We need the closing member of a spray gun's air valve, 8,000 a year, carried on a 3 mm stainless stem that pushes it open by up to 10 mm. Measured back from the 6 mm edge of the brass seat, which flares at 90 degrees to 9 mm, the stem has a groove 2.2 mm in diameter from 2 to 3.5 mm, a bore of 9.5 mm surrounds everything from 2 mm on, and a coil spring, 6.4 mm inside and 8 mm outside, begins at 4.5 mm and presses with 9 N shut and 19 N open. It must seal air at 7 bar, which adds 20 N on the seat, and when open let past enough for 10 mm² of jets.

Sealing on a metal edge asks for something that gives a little but keeps its shape under a steady load. I use acetal, moulded round the stem, which also saves a fixing. The plastic fills the stem's groove. Opening against 7 bar puts at most 29 N on the groove's 3.3 mm² of shoulder, about 9 MPa.

The face is a 64 degree cone, from 5 mm to 7.5 mm across. It is steeper than the seat's flare, so it touches only the 6 mm edge and centres itself there.

The body is 7.7 mm at its widest, leaving 24 mm² round it in the 9.5 mm bore, more than twice the jets. At 4.5 mm a shoulder takes the spring, and a spigot 2.5 mm long, tapering from 6 to 5.7 mm, keeps the coils central. The taper also helps it out of the mould.

The model, in FreeCAD:

```python
"""Poppet. Its cone meets the seat at z = 0."""

import FreeCAD as App
import Part
from FreeCAD import Vector

ROD_D = 3
SEAT_D = 6
POPPET_D, POPPET_L, KEY_D, KEY_AT, KEY_W = 7.7, 4.5, 2.2, 2, 1.5


def turned(*corners):
    """Revolves corners (diameter, z) about the Z axis."""
    points = [Vector(d / 2, 0, z) for d, z in corners]
    profile = Part.Face(Part.makePolygon(points + points[:1]))
    return profile.revolve(Vector(0, 0, 0), Vector(0, 0, 1), 360)


poppet = turned(
    (ROD_D, -0.8), (SEAT_D - 1, -0.8), (POPPET_D - 0.2, 1.2), (POPPET_D, POPPET_L), (6, POPPET_L), (5.7, POPPET_L + 2.5),
    (ROD_D, POPPET_L + 2.5), (ROD_D, KEY_AT + KEY_W), (KEY_D, KEY_AT + KEY_W), (KEY_D, KEY_AT), (ROD_D, KEY_AT),
)

result = poppet
Part.show(result)
```
